Opening the service door of a building-site machine pulls a tongue out of a safety switch, and the same small bracket is to carry the switch on the frame and the tongue on the door, so 1,200 are needed a year. In both places it stands out at right angles from a flat steel face, and its load sits on two M4 screws, 20 mm apart in a line parallel to that face and 14 mm from it: either the switch, 30 mm wide and reaching from the face itself 60 mm out, or the tongue's foot, 30 × 22 mm. The tongue has 2 mm of play on each side in its slot, and on the door the outer skin lies only 12 mm behind the bracket's mounting surface.

One bracket for both places has to be plain: a flat square of S235, 40 × 40 × 4 mm, laser cut and painted. It is welded on along one edge, so it needs no fold and no foot, and being symmetrical it has no left or right version.

On the door, 12 − 4 = 8 mm remains behind the plate, where a nut would be awkward to hold. The two holes are therefore drilled and tapped M4 in the plate itself. Its 4 mm thickness gives 4 / 0.7 = 5.7 turns of thread.

The holes lie 14 mm from the welded edge and 10 mm either side of the middle, as switch and tongue ask. The 40 mm width leaves 5 mm beside the 30 mm switch on each side. The switch leaves no room for a weld between itself and the steel face, so on the frame the plate is welded on its other side only. On the door the 8 mm behind the plate is too tight for a torch; there a 2 mm fillet on the tongue's side stays clear of the foot, which begins 14 − 22 / 2 = 3 mm from the face.

The model, in FreeCAD:

```python
"""Switch bracket."""

import FreeCAD as App
import Part
from FreeCAD import Vector

SWITCH_SCREW_X = 14
SWITCH_SCREW = 10
SWITCH_PLATE_L, SWITCH_PLATE_H, SWITCH_PLATE_T = 40, 40, 4  # one carries the door switch, another its tongue
SIDES = (-1, 1)

bracket = Part.makeBox(SWITCH_PLATE_L, SWITCH_PLATE_H, SWITCH_PLATE_T,
                       Vector(-SWITCH_PLATE_L, -SWITCH_PLATE_H / 2, 0))
for s in SIDES:
    hole = Part.makeCylinder(4 / 2, SWITCH_PLATE_T + 2, Vector(-SWITCH_SCREW_X, s * SWITCH_SCREW, -1))
    bracket = bracket.cut(hole)

result = bracket
Part.show(result)
```
